Dry air at up to 0.5 MPa enters an ionizing bar through this V-0 block, which closes one end of the ABS duct and holds an end cap; 3,000 are needed a year. With x outward from the duct's end and z up from its axis, it enters a 16.5 mm seat 11 mm deep, covers the 21 mm pipe and the resin trough above it (y −6.5 to 10.5, up to z 18), and holds a brass G1/8 insert at z −1.5, 12.5 mm outside and 8.5 mm long, with a groove round it. The air fitting seals on a face at x 12, and the cap meets the same plane at y ±7.5, z 9, where two 2.5 mm tapping screws reach 8 mm in; the housing leaves 22 mm of width at the axis and 26 mm at the screws.

Three joints meet in this block: duct, air fitting and cap. It is injection moulded in ABS V0, so it cements to the ABS duct, and it is moulded round the brass insert, which spares the plastic a loaded pipe thread.

A hollow spigot 10 mm long enters the duct's seat. Air pushes on it with π/4 × 16.5² × 0.5 = 107 N, only about 0.2 MPa over the cemented surface. The 2 mm flange follows the duct's outline and so also dams the trough when resin is poured.

A 1.5 mm lip of plastic covers the insert's outer end, and the fitting seals on it. Air that creeps round the brass therefore comes out inside the seal. The 19 mm boss leaves about 2.5 mm of plastic round the insert at its thinnest. Webs join it to two screw bosses, whose 2 mm pilot holes are 10 mm deep, 2 mm more than the screws reach. An 8 mm bore leads into the duct.

The part in OpenSCAD (millimetres):

```openscad
// Inlet block. As finished, x = 0 at the duct's end, and the duct's axis lies at z = DUCT_Z, not at z = 0.

$fn = 96;
eps = 0.01;

WALL = 2;
DRAFT = 1;
BORE_DRAFT = 0.6;
PLAY = 0.3;
BOND = 0.05;
AIR_Z = 24;
BLOCK_SCREWS = [[-7.5, 34.5], [7.5, 34.5]];
CAP_BOSS_D = 7.6;
CAP_PILOT_D = 2;
SCREW_BOSS_D = 6.4;
DUCT_Z = 25.5;
DUCT_D = 21;
TROUGH_FRONT = 6.5;
TROUGH_BACK = 10.5;
TROUGH_WALL = 1.5;
RIM_Z = 43.5;
DUCT_BOTTOM = DUCT_Z - DUCT_D / 2;
DUCT_TOP = DUCT_Z + DUCT_D / 2;
TROUGH_WIDTH = TROUGH_FRONT + TROUGH_BACK;
TROUGH_Y = (TROUGH_BACK - TROUGH_FRONT) / 2;
END_SEAT_D = 16.5;
BLOCK_LENGTH = 12;
SPIGOT = 10;
INLET_BORE = 8;
PORT_D = 9.73;
PORT_BOSS_D = 19;
PORT_LIP = 1.5;  // the fitting seals on this lip of the block, so the insert lies wholly inside the seal
INSERT_D = 12.5;
INSERT_LENGTH = 8.5;
INSERT_GROOVE_D = 11.5;
INSERT_GROOVE = 2;
LEAD_IN = 0.8;

high = BLOCK_LENGTH - WALL;

function lean(height, angle = DRAFT) = height * tan(angle);

module duct_outline(side = 1) {
    translate([0, DUCT_Z]) {
        circle(d = DUCT_D);
        translate([-TROUGH_FRONT, 0])
            square([2 * TROUGH_FRONT, RIM_Z - DUCT_Z]);
    }
    translate([side * TROUGH_Y - TROUGH_WIDTH / 2, DUCT_TOP - TROUGH_WALL])
        square([TROUGH_WIDTH, RIM_Z - DUCT_TOP + TROUGH_WALL]);
}

// Drafted boss on the end wall; r is its radius at the outer end.
module boss(r) {
    translate([0, 0, WALL - eps])
        cylinder(h = high + eps, r1 = r + lean(high + eps), r2 = r);
}

module spigot() {
    root = END_SEAT_D / 2 - 0.02;
    tip = root - lean(SPIGOT, BORE_DRAFT);
    translate([0, DUCT_Z, 0])
        rotate_extrude()
            polygon([
                [root, eps],
                [root, 0],
                [tip, LEAD_IN - SPIGOT],
                [tip - PLAY, -SPIGOT],
                [root - WALL + lean(SPIGOT), -SPIGOT],
                [root - WALL, 0],
                [root - WALL, eps]
            ]);
}

// Closes duct and trough, and takes a cap's two screws; z = 0 at the duct's end.
module end_block(side) {
    difference() {
        union() {
            linear_extrude(WALL) {
                duct_outline(side);
                for (p = BLOCK_SCREWS)
                    translate(p) circle(d = CAP_BOSS_D);
            }
            spigot();
            for (p = BLOCK_SCREWS)
                translate(p) boss(SCREW_BOSS_D / 2);
        }
        for (p = BLOCK_SCREWS)
            translate([p[0], p[1], WALL])
                cylinder(h = high + eps,
                         r1 = CAP_PILOT_D / 2 - lean(high, BORE_DRAFT),
                         r2 = CAP_PILOT_D / 2 + lean(eps, BORE_DRAFT));
    }
}

// Knurled and grooved, with a G1/8 thread through; z = 0 at the outer end.
module port_insert() {
    rotate_extrude()
        difference() {
            translate([PORT_D / 2, -INSERT_LENGTH])
                square([(INSERT_D - PORT_D) / 2, INSERT_LENGTH]);
            translate([INSERT_D / 2, -INSERT_LENGTH / 2])
                square([INSERT_D - INSERT_GROOVE_D, INSERT_GROOVE], center = true);
        }
}

// Drawn with the block's length along z, then turned to lie along x.
rotate([90, 0, 90])
difference() {
    union() {
        end_block(1);
        // webs from the port to the screw bosses
        for (p = BLOCK_SCREWS)
            translate([0.72 * p[0], AIR_Z + 0.72 * (p[1] - AIR_Z)])
                boss(2.5 - lean(high));
        translate([0, DUCT_BOTTOM + PORT_BOSS_D / 2 + 2 * BOND])
            boss(PORT_BOSS_D / 2 - lean(high));
    }
    translate([0, AIR_Z, 0]) {
        translate([0, 0, -eps])
            cylinder(h = BLOCK_LENGTH + 2 * eps, d = INLET_BORE);
        translate([0, 0, BLOCK_LENGTH - PORT_LIP - INSERT_LENGTH])
            cylinder(h = PORT_LIP + INSERT_LENGTH + eps, d = PORT_D + PLAY);
        translate([0, 0, BLOCK_LENGTH - PORT_LIP])
            port_insert();
    }
}
```
